A surge arrester's rubber leg has to be sealed at its lower end for life in a cabinet that floods. The cap for that end is wanted, 20,000 a year.
- The rubber foot is moulded 59 mm across, with a raised band of 61.5 mm between 3.5 and 6 mm from its end. The end's outer edge has a 1.5 mm chamfer.
- Inside the foot sits a metal plug, 39 mm across, flush with the foot's end. It is pressed in before the cap goes on, into a bore moulded 36.5 mm across under the band. The band must be squeezed against it.
- An M10 stud stands out of the plug's centre; a nut on it, tightened to 15 N m, clamps the cap. Fault current passes through this joint.
- If the arrester fails, gas at a few bar must be able to push the foot out past the cap.
- Up to 70 mm across and 15 mm high is free.

The cap is a shallow cup of 1 mm stainless 304, which stays clean in water. It is blanked with its hole and drawn in one stroke.

Its inside is 60 mm, 0.75 mm a side less than the band as moulded. The plug has by then stretched the bore by 1.25 mm a side, and as rubber keeps its volume, the band has grown to about 63 mm. The cap so presses it by about 1.5 mm a side against the plug. In all, the rubber there goes from 12.5 mm thick to 10.5 mm, a squeeze of 16%, which suits a lasting rubber seal. It is 9 mm high, which leaves 8 mm of wall inside and covers the whole band, up to 6 mm, with a little over.

The floor is flat and lies on the plug's end. The nut therefore clamps metal on metal, and the squeeze on the rubber comes from the diameters, not from how hard the nut is turned. The same flat contact helps the stud carry the fault current. The hole is 10.5 mm for the M10 stud.

The rim is left straight. Rolling it in under the band would hold the foot captive, and a failed arrester's gas would have no way out. The inside corner is 2 mm, two thicknesses, for drawing.

The part in FreeCAD (millimetres):

```python
"""End cap, open upwards. Its outer face is at z = 0; the foot's end rests on the floor at z = CAP_T."""

import FreeCAD as App
import Part
from FreeCAD import Vector

CAP_D = 62
CAP_H = 9
CAP_CORNER = 2
CAP_T = 1
STUD_HOLE = 10.5


def rod(d, z0, z1):
    return Part.makeCylinder(d / 2, z1 - z0, Vector(0, 0, z0))


def cup(d, floor, edge, top=CAP_H):
    solid = rod(d, floor, top)
    bottom = [e for e in solid.Edges if abs(e.CenterOfMass.z - floor) < 1e-4]
    return solid.makeFillet(edge, bottom)


cap = cup(CAP_D, 0, CAP_CORNER + CAP_T)
cap = cap.cut(cup(CAP_D - 2 * CAP_T, CAP_T, CAP_CORNER))
cap = cap.cut(rod(STUD_HOLE, -1, CAP_H))

result = cap.removeSplitter()
Part.show(result)
```
